- Fixes the axle of a 140 mm side wheel to the end of a stabiliser leg on a bicycle.
- The leg is a square steel tube, 22 mm outside with a 2.5 mm wall and 4 mm corner radii. It slopes 25.5° below horizontal and is cut off upright, so its end measures 22 × 24.4 mm. The part closes that end.
- Datum: the centre of the cut end, with the wheel's axis running horizontally outwards from it.
- The axle has an M10 thread 10 mm long and a shoulder 18 mm across, which tightens against the boss.
- In a fall the wheel is pushed up with 1,600 N, 15 mm outside the shoulder.
- Wet floors are rare, but the part gets scuffed.
- Two a year.

In a fall the axle is levered over the rim of its shoulder: 1,600 N × 15 mm = 24 N m. Over the shoulder's 9 mm radius this pulls the thread with 2.7 kN. Ten millimetres of M10 thread in steel hold that easily, so the boss is 10 mm thick and uses the full length of the axle's thread.

The diameter follows from the tube. Its cut end measures about 30 mm across the rounded corners. A disc of 36 mm covers it and leaves 3 mm at the corners, more along the sides, for a weld all round.

S235 is enough here and welds well. The disc is turned from bar, drilled and tapped right through, so the tap can run out. Outer edges are chamfered 0.4 mm, and zinc plating protects the surface. Boss and leg are plated together after welding, because zinc under the torch gives off harmful fumes and makes the weld porous.

The model, in FreeCAD:

```python
"""Leg boss."""

import FreeCAD as App
import Part
from FreeCAD import Vector

LEG_BOSS = (36, 10)


def spacer(d, hole, length):
    body = Part.makeCylinder(d / 2, length)
    rims = [e for e in body.Edges if isinstance(e.Curve, Part.Circle)]
    body = body.makeChamfer(0.4, rims)
    return body.cut(Part.makeCylinder(hole / 2, length + 2, Vector(0, 0, -1)))


def make_leg_boss():
    return spacer(LEG_BOSS[0], 10, LEG_BOSS[1])


result = make_leg_boss()
Part.show(result)
```
